At the foot of an air shower's wall a return-air door hinges down into the passage. This part closes the wall below that door and carries its hinge.

Sizes are in millimetres: x back from the passage face, y from the opening's middle, z from the floor.

- Its front is flush with the passage face, x = 0, as trolleys roll past.
- The hinge is 660 long. Its fixed leaf, 12.5 wide and undrilled, is welded on top of this part at z = 40, from x = -0.5 to 12.
- The stiles' reveals stand at y = -345 and 345.
- Behind it the floor pan's front flange stands at x = 15, up to z = 60.
- The open door lies level, stopped by the hinge. It weighs an estimated 3 kg, with its middle 195 from the pin: 3 x 9.81 x 0.195 = 5.7 N·m.
- It is wiped with isopropanol, at 5 to 40 °C.
- Yearly need: 480.

The hinge needs a level shelf at z = 40, and the passage needs a flush front. A shallow tray gives both: 1.0 mm 304 sheet, laser-cut and folded on all four sides, 40 high, 690 long and 15 deep. Stainless takes the isopropanol without a coating, and the mill's film stays on during folding.

Three flanges have a neighbour. The upper one carries the hinge leaf; it is 685 long for a leaf of 660, and 15 deep for a leaf that ends at x = 12. The end flanges meet the stiles' reveals at y = ±345, where they are welded. The upper flange's back edge is also welded to the floor pan's flange at x = 15, for the open door pulls it up and away from there. So the door's 5.7 N·m passes into the pan and the stiles and not into the thin front alone.

The corners are relieved, so that the four flanges fold without meeting.

The part in FreeCAD (millimetres):

```python
"""Sill, lying on its front: z here is the brief's x, x here is the brief's z less 20, and y runs the other way."""

import math

import FreeCAD as App
import Part
from FreeCAD import Vector

MODULE_L = 800
SHEET = 1
STILE_W = 55
REBATE = 15
SILL_H = 40
END_Y = MODULE_L / 2
OPENING_Y = END_Y - STILE_W
Z = Vector(0, 0, 1)


def folded(origin, out, height, t):
    """The section of bent sheet: a flat, a bend of inner radius t and an upright."""
    def at(u, v):
        return origin + out * u + Z * v

    c = math.sqrt(0.5)
    outer = Part.Arc(at(0, 0), at(2 * t * c, 2 * t * (1 - c)), at(2 * t, 2 * t))
    inner = Part.Arc(at(t, 2 * t), at(t * c, t * (2 - c)), at(0, t))
    return Part.Face(Part.Wire([
        Part.LineSegment(at(-t, 0), at(0, 0)).toShape(),
        outer.toShape(),
        Part.LineSegment(at(2 * t, 2 * t), at(2 * t, height)).toShape(),
        Part.LineSegment(at(2 * t, height), at(t, height)).toShape(),
        Part.LineSegment(at(t, height), at(t, 2 * t)).toShape(),
        inner.toShape(),
        Part.LineSegment(at(0, t), at(-t, t)).toShape(),
        Part.LineSegment(at(-t, t), at(-t, 0)).toShape(),
    ]))


def flange(a, b, height, t):
    """Folds a flange up from the edge a to b; the flat lies left of it, its outer face on z = 0."""
    along = b - a
    out = along.cross(Z) * (1 / along.Length)
    return folded(a, out, height, t).extrude(along)


def tray(w, h, depth, t=SHEET, relief=SHEET / 2):
    """A sheet with its face on z = 0 and four flanges; the corners are relieved."""
    x, y = w / 2 - 2 * t, h / 2 - 2 * t
    sheet = Part.makeBox(2 * x, 2 * y, t, Vector(-x, -y, 0))
    flanges = []
    for s in (-1, 1):
        flanges.append(flange(Vector(s * x, s * (relief - y), 0), Vector(s * x, s * (y - relief), 0), depth, t))
        flanges.append(flange(Vector(s * (x - relief), s * y, 0), Vector(s * (relief - x), s * y, 0), depth, t))
    return sheet.multiFuse(flanges).removeSplitter()


result = tray(SILL_H, 2 * OPENING_Y, REBATE)
Part.show(result)
```
